- Pushes the two jaws of a lab clamp apart, so that each stays on its thumb screw when nothing is gripped.
- Sits round a 4.94 mm pivot pin, between ears 7.9 mm apart. The jaw's floor is 4.9 mm from the pin's axis.
- Each end bears on the floor of a channel in one jaw: 4.9 mm from the axis, between 10.5 and 13 mm out, facing inward.
- The angle between the jaws runs from 0° (shut) to 61.2°, with each jaw then 30.6° from the centre line.
- At full opening at least 40 N mm must remain, because the heavier jaw can hang with 35 N mm.
- Damp air and splashes; no upkeep.
- One per clamp, 20,000 a year.

A coil on the pivot with two straight legs fits the room and needs no fixing. The wire is 1 mm stainless spring steel 301, which stands the damp. At a mean diameter of 8 mm the coil clears the pin by 1 mm all round and the jaw's floor by 0.4 mm. The 6.4 turns at 1.02 mm pitch take up 7.5 mm of the 7.9 mm between the ears.

The legs are 11.5 mm long, so their ends rest about 11.3 mm out, on the flat part of the floors.

The shape is that with both jaws at 18°, where the spring is wound up by 77°. Its rate is about 0.9 N mm per degree. Full opening lets it unwind by 25° and leaves some 45 N mm. Shutting adds 36°, for about 100 N mm and 1,000 to 1,100 MPa in the wire. It winds tighter as the jaws shut. It is formed on a wire former and stress relieved.

CAD program (FreeCAD, mm):

```python
"""Torsion spring."""

import FreeCAD as App
import Part
from FreeCAD import Vector
from math import asin, atan2, cos, degrees, hypot, radians, sin

JAW_ANGLE = 18
SEAT_FLOOR = 4.9
WIRE, COIL_R, COIL_PITCH, COILS, LEG = 1, 4, 1.02, 6, 11.5
LEG_ANGLE = degrees(asin((SEAT_FLOOR - WIRE / 2) / hypot(LEG, COIL_R)) - atan2(COIL_R, LEG))
COIL_ANGLE = 360 * COILS + 180 - 2 * (JAW_ANGLE + LEG_ANGLE)


def spring_path():
    """Leg, coil and leg, from the forked jaw to the single jaw."""
    rise, spread = COIL_PITCH * COIL_ANGLE / 360, JAW_ANGLE + LEG_ANGLE
    helix = Part.makeHelix(COIL_PITCH, rise, COIL_R)
    helix.Placement = App.Placement(
        Vector(0, 0, -rise / 2), App.Rotation(Vector(0, 0, 1), spread - 90)
    )
    coil = helix.Edges[0]
    c, s = cos(radians(spread)), sin(radians(spread))
    start, end = coil.valueAt(coil.FirstParameter), coil.valueAt(coil.LastParameter)
    return [
        Part.makeLine(start + Vector(-c, -s, 0) * LEG, start),
        coil,
        Part.makeLine(end, end + Vector(-c, s, 0) * LEG),
    ]


# Its legs lie on the floors of the two channels and hold the jaws back on their screws
path = spring_path()
leg = path[0]
profile = Part.Wire(
    Part.makeCircle(WIRE / 2, leg.valueAt(leg.FirstParameter), leg.tangentAt(leg.FirstParameter))
)
spring = Part.Wire(path).makePipeShell([profile], True, False, 0)

result = spring
Part.show(result)
```
